This piece ends a flexible vacuum coupling and clamps to an ISO-K DN 100 port. Measured from the sealing face, it is 12 mm thick and 130 mm h11 outside, with a centring recess of 102 mm H11 that must stay free for 4.5 mm. Claws hook into a back groove 115 to 125 mm across and 2 mm deep, and a 3 mm wire sits in a rim groove centred 5 mm from the face, 127 mm across its root. A 304L tube, 101.6 mm in bore and turned to 106.8 mm over its last 6.3 mm, enters from the back; its end lies 6 mm from the face and is joined leak-tight from the mouth. Allow for 1,030 N along the axis and bake-out at 150 °C. The shop makes 2,000 a year and has no face-grooving tool.

Round grooves, a true recess and a fine sealing face all call for turning, here from a slice of 304L hollow bar, which fuses to the tube without filler. Face and recess are cut in one chucking so that they run true to each other. The two chuckings meet in the wire groove, which hides any small step.

The tube sits in a 107 mm socket, 0.1 mm clear all round, against a shoulder 6 mm from the face. That leaves 1.5 mm for the weld bead above the free recess. The bore steps down by 0.2 mm a side to the tube, so the seam faces the torch.

A small boring bar cuts the claw groove in place of a face-grooving tool, so the floor corners carry a 0.4 mm radius. Between groove and socket stands a 4 mm hub wall, chamfered 1 mm at the groove. The other edges, except the one to be welded, are broken 0.3 mm.

The part in CadQuery (millimetres):

```python
"""Flange. The sealing face lies at z = 0."""

import cadquery as cq

EDGE_BREAK = 0.3
SOCKET_D = 107  # under the tube's low limit of 107.2, so that its turned end cleans up
FLANGE_D = 130  # h11
FLANGE_T = 12
RECESS_D = 102  # H11, takes the lip of the centring ring
RECESS_DEPTH = 6  # to the tube's end; the weld's bead leaves the standard's 4.5 free
WIRE_GROOVE_R = 1.5  # takes the wire of a rotatable bolt flange
WIRE_GROOVE_Z = 5
CLAW_GROOVE_ID = 115
CLAW_GROOVE_OD = 125
CLAW_GROOVE_DEPTH = 2
CLAW_GROOVE_R = 0.4
HUB_CHAMFER = 1


def circle_edge(piece, d, z):
    """The round edge of that diameter at that height."""
    return piece.edges("%CIRCLE").filter(
        lambda e: abs(2 * e.radius() - d) < 0.01 and abs(e.Center().z - z) < 0.01
    )


floor = FLANGE_T - CLAW_GROOVE_DEPTH
flange = (
    cq.Workplane("XY")
    .circle(FLANGE_D / 2)
    .circle(RECESS_D / 2)
    .extrude(FLANGE_T)
    # socket for the tube
    .faces(">Z")
    .workplane(origin=(0, 0, 0))
    .circle(SOCKET_D / 2)
    .cutBlind(RECESS_DEPTH - FLANGE_T)
    # claw groove
    .faces(">Z")
    .workplane(origin=(0, 0, 0))
    .circle(CLAW_GROOVE_OD / 2)
    .circle(CLAW_GROOVE_ID / 2)
    .cutBlind(-CLAW_GROOVE_DEPTH)
    .cut(cq.Solid.makeTorus(FLANGE_D / 2, WIRE_GROOVE_R, cq.Vector(0, 0, WIRE_GROOVE_Z)))
)
for d in (CLAW_GROOVE_ID, CLAW_GROOVE_OD):
    flange = circle_edge(flange, d, floor).fillet(CLAW_GROOVE_R)
flange = circle_edge(flange, CLAW_GROOVE_ID, FLANGE_T).chamfer(HUB_CHAMFER)
for d, z in ((FLANGE_D, 0), (RECESS_D, 0), (FLANGE_D, FLANGE_T), (CLAW_GROOVE_OD, FLANGE_T), (SOCKET_D, FLANGE_T)):
    flange = circle_edge(flange, d, z).chamfer(EDGE_BREAK)
for side in (-1, 1):  # lips of the wire groove
    flange = circle_edge(flange, FLANGE_D, WIRE_GROOVE_Z + side * WIRE_GROOVE_R).chamfer(EDGE_BREAK)

result = flange
```
